Design the right end wall of a router's control cabinet. Distances run forward from the cabinet's back wall (u) and up from the floor (z).

- The wall closes a folded tub that is welded to it: floor at z = 185, front at u = 260, and a 45° chin from u = 185 at the floor to z = 260.
- The cap lies at z = 815 as far as u = 45, then slopes to z = 792 at the front. Its tabs have M4 threads at (130, 784) and (180, 778).
- The door opening runs from z = 328 to 716; the door needs 24 mm of depth with its seal and closes on a frame at u = 236. A 3 mm hook on the tilted door must catch there at z = 597, 15 mm in from the outer face.
- It carries an emergency stop at (72, 738), a main switch with a key at (155, 738), both for 22 mm holes, an M16 cable gland at (165, 340), and a 120 mm fan at (70, 465) on 105 mm centres.
- A hand control clings to it by magnets at u = 185, z = 523 and 611.

Wood dust; 300 a year.

The magnets call for steel, and so does welding to the tub. I use 2 mm DC01, cut on the laser with every opening in one go.

The outline follows tub, cap and chin, and steps back 24 mm at the door. There a 24 mm wide flange is bent inward as the door's frame, with 2 mm reliefs at its ends so the bend doesn't tear. A slot of 6 x 46 mm in this flange takes the door's hook; its lower edge at z = 597 is the catch.

The fan blows in through nine slots of 92 x 8 mm, and its four screws go into clinch nuts in the wall. The main switch's hole has a 3.2 mm notch that stops it from turning with the knob. Where the magnets sit, the sheet stays whole.

The wall is coated after welding, so the seams are covered too.

The model, in CadQuery:

```python
"""Right cabinet side. z counts from the floor. The back wall is at y = -15 and the front lies toward -y, so the brief's u is -15 - y; the outer face is x = 675."""

import cadquery as cq

SHEET = 2
BEND_R = 2
RELIEF = 2
CLEAR = {3: 3.4, 4: 4.5, 5: 5.5, 6: 6.6, 8: 9, 12: 13.5}
CLINCH_HOLE = 5.4
BED_Y = 1540
BED_L = 3110
BED_FRONT = BED_Y - BED_L / 2
FRONT_W, FRONT_Y, FLOOR_Z, CHIN_Z, SILL_Z, DOOR_TOP, DOOR_D = 1350, -275, 185, 260, 328, 716, 24
CAP_Z = 815
CAP_KNEE = -60
CAP_NOSE_Z = 792
CAP_NOSE_R = 30
CAP_LIP = 28
INSIDE_X, CAP_BOTTOM, JAMB_Y, JAMB_W = FRONT_W / 2 - SHEET, DOOR_TOP + SHEET, FRONT_Y + DOOR_D, 24
CAP_SCREWS = ((-195, 778), (-145, 784))
STAY_X = 660
STAY_SLOT = (6, 46)
STAY_SLOT_Z = 597
STOP_AT = (-87, 738)
BUTTON_D = 22
SWITCH_AT, SWITCH_KEY = (-170, 738), (3.2, 13)  # the notch of IEC 60947-5-1 keeps the main switch from turning
FAN_HOLES = 105
FAN_AT = (-85, 465)
FAN_GRILLE, FAN_GRILLE_PITCH = (92, 8), 12
PENDANT_GLAND = (-180, 340)
GLAND_THREAD = 16
CHIN_RUN = CHIN_Z - FLOOR_Z


def wall(y=0, z=0):
    """Workplane on the inner face of the side, with u = y and v = z."""
    return cq.Workplane("YZ", origin=(INSIDE_X, y, z))


def edge_at(x, y, z):
    return cq.selectors.NearestToPointSelector((x, y, z))


def cabinet_side():
    x, jamb = FRONT_W / 2, (SILL_Z + 12, CAP_BOTTOM - CAP_LIP - 6)
    edge = [(BED_FRONT, FLOOR_Z), (BED_FRONT, CAP_Z), (CAP_KNEE, CAP_Z), (FRONT_Y, CAP_NOSE_Z), (FRONT_Y, CAP_BOTTOM),
            (JAMB_Y, CAP_BOTTOM),
            (JAMB_Y, jamb[1] + RELIEF), (JAMB_Y + 6, jamb[1] + RELIEF), (JAMB_Y + 6, jamb[0] - RELIEF), (JAMB_Y, jamb[0] - RELIEF),
            (JAMB_Y, SILL_Z), (FRONT_Y, SILL_Z), (FRONT_Y, CHIN_Z), (FRONT_Y + CHIN_RUN, FLOOR_Z)]
    plate = (
        wall().polyline(edge).close().extrude(SHEET)
        .edges(edge_at(INSIDE_X + SHEET / 2, FRONT_Y, CAP_NOSE_Z)).fillet(CAP_NOSE_R + SHEET)
    )

    section = [(x - JAMB_W, JAMB_Y), (x, JAMB_Y), (x, JAMB_Y + 20),
               (INSIDE_X, JAMB_Y + 20), (INSIDE_X, JAMB_Y + SHEET), (x - JAMB_W, JAMB_Y + SHEET)]
    middle = (jamb[0] + jamb[1]) / 2
    stay_slot = (
        cq.Workplane("XZ", origin=(STAY_X, JAMB_Y, STAY_SLOT_Z + STAY_SLOT[1] / 2))
        .placeSketch(cq.Sketch().rect(*STAY_SLOT).vertices().fillet(1))
        .extrude(-SHEET)
    )
    flange = (
        cq.Workplane("XY", origin=(0, 0, jamb[0]))
        .polyline(section).close().extrude(jamb[1] - jamb[0])
        .edges(edge_at(INSIDE_X, JAMB_Y + SHEET, middle)).fillet(BEND_R)
        .edges(edge_at(x, JAMB_Y, middle)).fillet(BEND_R + SHEET)
        .cut(stay_slot)
    )

    grille_rows = round(FAN_HOLES / FAN_GRILLE_PITCH)
    return (
        plate.union(flange)
        .cut(wall().pushPoints(CAP_SCREWS).circle(CLEAR[4] / 2).extrude(SHEET))
        .cut(wall(*FAN_AT).rarray(FAN_HOLES, FAN_HOLES, 2, 2).circle(CLINCH_HOLE / 2).extrude(SHEET))
        .cut(wall(*FAN_AT).rarray(1, FAN_GRILLE_PITCH, 1, grille_rows).slot2D(*FAN_GRILLE).extrude(SHEET))
    )


result = (
    cabinet_side()
    .cut(wall().pushPoints([STOP_AT, SWITCH_AT]).circle((BUTTON_D + 0.4) / 2).extrude(SHEET))
    .cut(wall(SWITCH_AT[0], SWITCH_AT[1] + SWITCH_KEY[1] / 2).rect(*SWITCH_KEY).extrude(SHEET))
    .cut(wall(*PENDANT_GLAND).circle((GLAND_THREAD + 0.5) / 2).extrude(SHEET))
)
```
